Technicians release a network plug by pulling this part straight back 2.7 mm; a hard tug is 50 N. Datum, mm: x forward from the port's face, z up from the plug's underside.

It is fixed to a 0.4 steel U that does the work inside the plug. The U's web lies at x -13.6 to -11.6, underside z -1.2, 8.1 wide overall. Its sides rise to z 3.2, but only to 2.3 behind x -11.9, run forward above z 0.85, and have a Ø0.8 hole at x -10.6, z 2.0.

At rest the part stops against the plug's rear face, x -9.5. The cable's boot runs through it, axis z 4.5, Ø8.2 there and Ø7.2 at its end, x -34. Its underside is only Ø7.2 as far as x -18.2. Beyond the boot the cable is Ø6.

Ports are 14.25 apart. Fingers reach no closer than x -25. Stay within x -50 and z -1.4 to 12.6. Indoor, 0 to 70 °C; 200,000 a year, from tools without side slides.

The hand needs a grip beyond x -25, while the pull has to enter under the boot. I mould the tab in black PA6 over the steel U. The nylon flows into the holes in its sides, and no fastener is needed.

The tab runs from x -9.5 to -43 and narrows from 13.8 to 12.5 wide, inside the port spacing. A window 10.4 to 9.6 wide clears the boot and leaves two arms of about 1.7. Below the boot a trough leaves 0.8 of clearance over a floor that covers the web.

The arms rise to a pad from x -32 back. The pad is a 1.0 plate with a raised rim, so fingers do not slip off. Pockets under the thick front cheeks keep the walls even. Everything draws up or down.

I estimate about 30 MPa in the nylon at 50 N, which is its limit, so the tug must be tested. The pad clears the cable by only 1.4 to 2 mm, and the last 2 mm of the boot by as little as 0.4.

CAD program (CadQuery, mm):

```python
"""Pull tab."""

import cadquery as cq

WIDTH = 13.55
HEIGHT = 8.55
SEAM = 4.5  # height of the cable's axis
BLOCK_L = 9.5
DRAFT_OUT = 0.5
DRAFT_IN = 1
EDGE_R = 0.4
CORNER_R = 0.3
PLAY = 0.1
WALL = 0.8
SLIDER_T, WEB_R, WEB_X, BLADE_Y, BLADE_H = 0.4, 1.6, (-13.6, -11.6), 3.65, 3.2
KEY_HOLE_D, KEY_HOLE, KEY_STEP = 0.8, (-10.6, 2.0), (-11.9, 2.3)  # a hole and a step, as (x, z), key each blade in the nylon
TAB_END, TAB_LOW, TAB_W, WINDOW_W, WINDOW_END, WINDOW_R = -43, -1.2, (13.8, 12.5), (10.4, 9.6), -32, 0.8
TAB_TOP = [(-9, 10.0), (-14, 9.7), (-19.5, 9.2), (-25, 9.0), (-31.5, 9.9), (-37, 10.7), (-44, 11.2)]
TAB_UNDER = [(-44, 9.0), (-37, 8.5), (-31.5, 7.7), (-25, 6.5), (-20, 6.2)]
CHEEK, CHEEK_R = [(-15.1, 6.2), (-14.2, TAB_LOW)], 4
PAD_R, PAD_W, RIM, PAD_DEPTH, PAD_T = 2.5, 9.4, 1.3, 0.4, 1.0
CORING_X, CORING_Y, CORING_W, CORING_TOP = (-13, -10.8), 5.3, 1.0, 1.5  # pockets under the cheeks, for even walls
TROUGH_W = 6.1
TROUGH_Z = (0.1, 1.5)
BOTH = (1, -1)


def prism(xs, width, z0, z1, draft=0, y=0):
    """A rectangle from xs[0] to xs[1], extruded from z0 up to z1, and narrowing by its draft."""
    plan = cq.Workplane("XY", origin=(sum(xs) / 2, y, z0)).rect(xs[1] - xs[0], width)
    return plan.extrude(z1 - z0, taper=draft)


def make_slider():
    """The slider's web, and its two blades as far as they lie in the tab."""
    outer, root, low = BLADE_Y + SLIDER_T, TAB_LOW + WEB_R + SLIDER_T, WALL + PLAY / 2
    inside = prism(WEB_X, 2 * BLADE_Y, TAB_LOW + SLIDER_T, SEAM).edges("|X and <Z").fillet(WEB_R)
    web = (
        prism(WEB_X, 2 * outer, TAB_LOW, SEAM)
        .edges("|X and <Z")
        .fillet(WEB_R + SLIDER_T)
        .cut(inside)
        .intersect(prism(WEB_X, 2 * outer, TAB_LOW, root))
    )
    outline = [
        (WEB_X[1], root),
        (WEB_X[1], low),
        (1 - BLOCK_L, low),
        (1 - BLOCK_L, BLADE_H),
        (KEY_STEP[0], BLADE_H),
        KEY_STEP,
        (WEB_X[0], KEY_STEP[1]),
        (WEB_X[0], root),
    ]
    blade = (
        cq.Workplane("XZ", origin=(0, -BLADE_Y, 0))
        .polyline(outline)
        .close()
        .moveTo(*KEY_HOLE)
        .circle(KEY_HOLE_D / 2)
        .extrude(SLIDER_T)
        .edges("|Y")
        .filter(lambda e: abs(e.Center().x - KEY_STEP[0]) < PLAY)
        .fillet(SLIDER_T / 2)
    )
    return web.union(blade).union(blade.mirror("XZ"))


def tab_plan(widths, x0, x1, z, r):
    """A tapered plan of the tab, round at its rear corners."""
    points = [(x0, -widths[0] / 2), (x0, widths[0] / 2), (x1, widths[1] / 2), (x1, -widths[1] / 2)]
    plan = cq.Sketch().polygon(points + points[:1]).vertices("<X").fillet(r).reset()
    return cq.Workplane("XY", origin=(0, 0, z)).placeSketch(plan)


tab = (
    cq.Workplane("XZ", origin=(0, WIDTH, 0))
    .spline(TAB_TOP)
    .lineTo(*TAB_UNDER[0])
    .spline(TAB_UNDER)
    .lineTo(*CHEEK[0])
    .lineTo(*CHEEK[1])
    .lineTo(TAB_TOP[0][0], TAB_LOW)
    .close()
    .extrude(2 * WIDTH)
    .edges(cq.selectors.NearestToPointSelector((CHEEK[0][0], 0, CHEEK[0][1])))
    .fillet(CHEEK_R)
)
tab = tab.intersect(tab_plan(TAB_W, -BLOCK_L, TAB_END, TAB_LOW, PAD_R).extrude(13, taper=DRAFT_OUT))
# The rounding runs on from the rear end along both sides, above and below
tab = tab.faces("<X").edges(">Z or <Z").fillet(EDGE_R)

# Window between the arms, and the trough under the boot
tab = tab.cut(tab_plan(WINDOW_W, 1 - BLOCK_L, WINDOW_END, 11, WINDOW_R).extrude(BLADE_H - 11, taper=DRAFT_OUT))
tab = (
    tab.edges()
    .filter(lambda e: abs(e.Center().z - BLADE_H) < 0.01 and abs(e.Center().y) > BLADE_Y)
    .fillet(EDGE_R)
)
trough_x = (CHEEK[0][0], CHEEK[0][0] + BLOCK_L)
tab = tab.cut(prism(trough_x, TROUGH_W, TROUGH_Z[0], TROUGH_Z[0] + SEAM).edges("|X").fillet(WALL))
tab = tab.cut(prism(trough_x, 2 * BLADE_Y, TROUGH_Z[1], TROUGH_Z[1] + SEAM))
for side in BOTH:
    core = prism(CORING_X, CORING_W, TAB_LOW, CORING_TOP, DRAFT_IN, y=side * CORING_Y)
    tab = tab.cut(core.edges("not <Z").fillet(CORNER_R))

# The nylon ends square beside the web, which lies on the mould
tab = tab.cut(prism(WEB_X, 2 * (BLADE_Y - SLIDER_T) - PLAY, TAB_LOW, TAB_LOW + SLIDER_T))

# Recesses for thumb and finger inside the rim of the pad
above, below = [[(x, z - depth) for x, z in TAB_TOP] for depth in (PAD_DEPTH, PAD_DEPTH + PAD_T)]
pad = (
    cq.Workplane("XZ", origin=(0, WIDTH, 0))
    .spline(above)
    .lineTo(*below[-1])
    .spline(below[::-1])
    .close()
    .extrude(2 * WIDTH)
)
recesses = tab_plan((PAD_W, PAD_W), WINDOW_END + 1, TAB_END + RIM, SEAM, PAD_R - RIM).extrude(HEIGHT).cut(pad)
tab = tab.cut(recesses)

# The rim's inner edge is rounded
tab = (
    tab.faces()
    .filter(lambda f: f.normalAt().z > 0.9 and f.BoundingBox().xlen > -WINDOW_END - BLOCK_L)
    .edges()
    .filter(lambda e: e.BoundingBox().xmin > TAB_END + 1 and abs(e.Center().y) < WINDOW_W[0] / 2)
    .fillet(EDGE_R / 2)
)

result = tab.cut(make_slider())
```
